A wound stator ends in two plug-in sockets, and this piece holds them where the next housing's windows will meet them. Datum: the iron's rear face and motor axis, y up.

- End cap beneath: 49.4 mm across, 7 mm high, 1° draft, with notches 2 mm wide at 20°, 140° and 260°, open from 5 mm up.
- Coils and their links fill the space up to 8.2 mm near the cap's wall. Inside a 34.5 mm circle the coils stay below 5.6 mm.
- Sockets: round-ended, 11 x 5 and 8 x 5 mm, upright at x = 18.5 and −18.5, standing at 9.5 mm. Their wires come from below.
- Housing: bore 52.2 mm up to 5 mm, with a notch at the top, 3 mm wide, from 2.8 mm up, which sets the angle.
- Next housing: bore 56 mm, and from 14 mm up a wall whose windows are 0.5 mm larger all round than the sockets.
- A bearing retainer with flats at x = ±14 begins at 11 mm. Its four screw heads reach down to 8 mm, inside a 34.5 mm circle.
- Rotor: 27 mm across its magnet sleeve, and pushed in through this piece from the rear.
- Flame class V0, beside a hot winding; 1,500 a year.

Sockets, key and ribs must keep one position to each other, so I mould them as one piece. PBT-GF30 V0 meets the flame class and insulates.

The ring is a shallow drum. Its skirt slips over the end cap from 3 mm up, with 0.1 mm for glue, and at 51.8 mm across it still enters the housing. Its roof starts at 8.3 mm, just over the coil links, and is 1.2 mm thick. Inside, a 35.6 mm opening clears the retainer's screw heads by 0.55 mm. The collars stand into it, 29.6 mm apart, and the rotor passes between them with 1.3 mm on each side.

Three 2 mm ribs drop into the cap's notches and fix the angle to the coils. A 2.9 mm key at the top fixes it to the housing. Each socket presses into a collar 3.5 mm deep with a hole in its floor for the wires. The collars' walls are 1.2 mm, which leaves 0.8 mm to the retainer's flats. Draft is 1° on the skirt, the ribs and the collars' outsides. The key, the sockets' seats, the wire holes and the opening are straight, as none is over 3.5 mm deep. The tool parts at the skirt's edge.

CAD program (FreeCAD, mm):

```python
"""Terminal ring. It covers the coils' ends and their links, and holds the two connectors where the bearing wall's windows meet them."""

import math
import FreeCAD as App
import Part
from FreeCAD import Vector

SEAM = 110
BOND = 0.1
DRAFT = 1
STACK_START = 68
SHEET_T = 0.5
SHEETS = 90
SLOTS = 9
STACK_L = SHEETS * SHEET_T
STACK_END = STACK_START + STACK_L
CAP_D = 49.4
RING_SKIRT, RING_FLOOR, RING_WALL, RING_BORE = 3, 8.3, 1.2, 35.6     # terminal ring, from the stack's rear face
RIB_W, RIB_FOOT, CLOCK_W, CLOCK_R = 2, 5, 3, 27.4       # its ribs stand in the cap's notches, its key in the housing's
SPIGOT_L = 8
CONTACT_PITCH = 3
HEADER_T = 5
HEADER_R = 18.5
HEADER_SEAT = 3.5
HEADERS = [(HEADER_R, 3), (-HEADER_R, 2)]       # x and ways: the phases, the thermistor
CLOCK_DEPTH = SEAM + SPIGOT_L - STACK_END - RING_SKIRT + 0.2


def header_width(ways):
    return CONTACT_PITCH * (ways - 1) + HEADER_T


def header_outline(ways, grown=0, at=(0, 0, 0)):
    """Round one of the stator's connectors, and so much outside it."""
    x, y, z = at
    r = HEADER_T / 2 + grown
    s = (header_width(ways) - HEADER_T) / 2
    a, b = Vector(x + r, y - s, z), Vector(x + r, y + s, z)
    c, d = Vector(x - r, y + s, z), Vector(x - r, y - s, z)
    return Part.Wire([
        Part.LineSegment(a, b).toShape(),
        Part.Arc(b, Vector(x, y + s + r, z), c).toShape(),
        Part.LineSegment(c, d).toShape(),
        Part.Arc(d, Vector(x, y - s - r, z), a).toShape(),
    ])


HALF_SLOT = 180 / SLOTS
DRAFT_SLOPE = math.tan(math.radians(DRAFT))


def drafted(d, start, end):
    """A moulded diameter that is d at start, where it is at end: it narrows as z rises."""
    return d - 2 * (end - start) * DRAFT_SLOPE


RIBS = 3
RING_TOP = RING_FLOOR + RING_WALL
SKIRT_IN_D = drafted(CAP_D, 0, RING_SKIRT) + BOND
SKIRT_D = SKIRT_IN_D + 2 * RING_WALL


def drum(d, top):
    """A drafted drum from the skirt's edge up to top."""
    return Part.makeCone(d / 2, drafted(d, RING_SKIRT, top) / 2, top - RING_SKIRT, Vector(0, 0, RING_SKIRT))


def make_collar(x, ways):
    """The drafted collar for a connector, still solid."""
    height = RING_WALL + HEADER_SEAT
    foot = header_outline(ways, RING_WALL, (x, 0, RING_FLOOR))
    top = header_outline(ways, RING_WALL - height * DRAFT_SLOPE, (x, 0, RING_FLOOR + height))
    return Part.makeLoft([foot, top], True, True)


def rib_outline(width, z):
    r, h = SKIRT_IN_D / 2 - 0.4, width / 2
    return Part.makePolygon([
        Vector(r - h, -h, z), Vector(r + h, -h, z), Vector(r + h, h, z), Vector(r - h, h, z), Vector(r - h, -h, z),
    ])


# The drum and the key
key = Part.makeBox(CLOCK_W - 0.1, CLOCK_R - SKIRT_IN_D / 2, CLOCK_DEPTH + 0.6,
                   Vector(-(CLOCK_W - 0.1) / 2, SKIRT_IN_D / 2, RING_SKIRT))
ring = drum(SKIRT_D, RING_TOP).fuse(key).removeSplitter()
ring = ring.cut(drum(SKIRT_IN_D, RING_FLOOR))
ring = ring.cut(Part.makeCylinder(RING_BORE / 2, RING_TOP))

# A collar for each connector, with its seat and the opening below it
ring = ring.multiFuse([make_collar(x, ways) for x, ways in HEADERS]).removeSplitter()
for x, ways in HEADERS:
    seat = Part.Face(header_outline(ways, -0.02, (x, 0, RING_TOP))).extrude(Vector(0, 0, HEADER_SEAT))
    opening = Part.Face(header_outline(ways, -0.6, (x, 0, RING_FLOOR))).extrude(Vector(0, 0, RING_WALL))
    ring = ring.cut(seat).cut(opening)

# The ribs narrow towards their feet
rib = Part.makeLoft([
    rib_outline(RIB_W, RING_FLOOR),
    rib_outline(drafted(RIB_W, RIB_FOOT, RING_FLOOR), RIB_FOOT),
], True, True)
ribs = [rib.rotated(Vector(0, 0, 0), Vector(0, 0, 1), HALF_SLOT + k * 360 / RIBS) for k in range(RIBS)]
ring = ring.multiFuse(ribs).removeSplitter()

result = ring
Part.show(result)
```
